Both ends of a vacuum gripper's hollow beams need closing. Each end face is 148 x 52 mm, with its middle as origin, x along the long side.

Two vacuum chambers open there, one on each side of x = 0, at 0.8 bar below the room. Between them, at (0, 9), is the mouth of a 19 mm channel that holds a plug-in ejector. The closure keeps the ejector in, and may see 6 bar there if the ejector's seal leaks. Four M5 threads, 16 mm deep, lie at (±66, ±17.5). Four T-slots, open to the room, end in this face too. They are 8.5 mm deep and up to 12 mm wide: two come in from the long edge at y = 26, at x = ±46, and one from each short edge, at y = 0. A rubber seal, 1.6 mm thick when squeezed, goes between.

The gripper moves at the tip of a robot arm, so weight counts. It works among cartons and people: no screw heads or sharp corners at its ends. 800 a year.

A leaking ejector would push with 0.6 x 283 mm² = 170 N, which four M5 screws hold easily. So it is knocks and weight that shape this cover.

I mill it from 6061-T6 as a block of 148 x 52 x 21 mm, tumble it and anodise it blue. The two short outer edges get 8 mm chamfers. The screw heads sink 10 mm deep and leave 11 mm of metal under them. With 1.6 mm of rubber, an M5 x 25 then has 12.4 mm of thread.

Two pockets of 44 x 32 mm, 17 deep, open toward the chambers. They take about 125 g out of a 436 g block and leave a 4 mm outer wall. Between them 28 mm stays solid, which covers the ejector's mouth. Their 7 mm corners suit a stout cutter at that depth. They stop 1.5 mm short of the floors of the two upper T-slots, and the rubber seals on that width there, so they can't grow that way.

The cover bears on rubber alone, so the screws get only 1.2 N m, crosswise.

The model, in CadQuery:

```python
"""End cover. z = 0 is its face on the rubber, 1.6 mm out from the beam's end face, and z points outward."""

import cadquery as cq

CLEARANCE = {3: 3.4, 4: 4.5, 5: 5.5, 6: 6.6, 8: 9, 10: 11, 14: 15.5}
COUNTERBORE = {3: 6.5, 4: 8, 5: 9.5, 6: 11, 8: 14, 10: 18}
PROFILE = (148, 314, 52)
END_COVER, END_CHAMFER, END_SCREWS, END_SCREW, END_WEB = 21, 8, (132, 35), (5, 25), 11
END_POCKET, END_POCKET_X, END_POCKET_DEEP, END_POCKET_ROUND = (44, 32), 36, 17, 7

pockets = (
    cq.Workplane("XY")
    .pushPoints([(END_POCKET_X, 0), (-END_POCKET_X, 0)])
    .rect(*END_POCKET)
    .extrude(END_POCKET_DEEP)
    .edges("|Z")
    .fillet(END_POCKET_ROUND)
)

result = (
    cq.Workplane("XY")
    .box(PROFILE[0], PROFILE[2], END_COVER, centered=(True, True, False))
    .faces(">Z")
    .edges("|Y")
    .chamfer(END_CHAMFER)
    .cut(pockets)
    .faces(">Z")
    .workplane(origin=(0, 0, END_COVER))
    .rarray(*END_SCREWS, 2, 2)
    .cboreHole(CLEARANCE[END_SCREW[0]], COUNTERBORE[END_SCREW[0]], END_COVER - END_WEB)
)
```
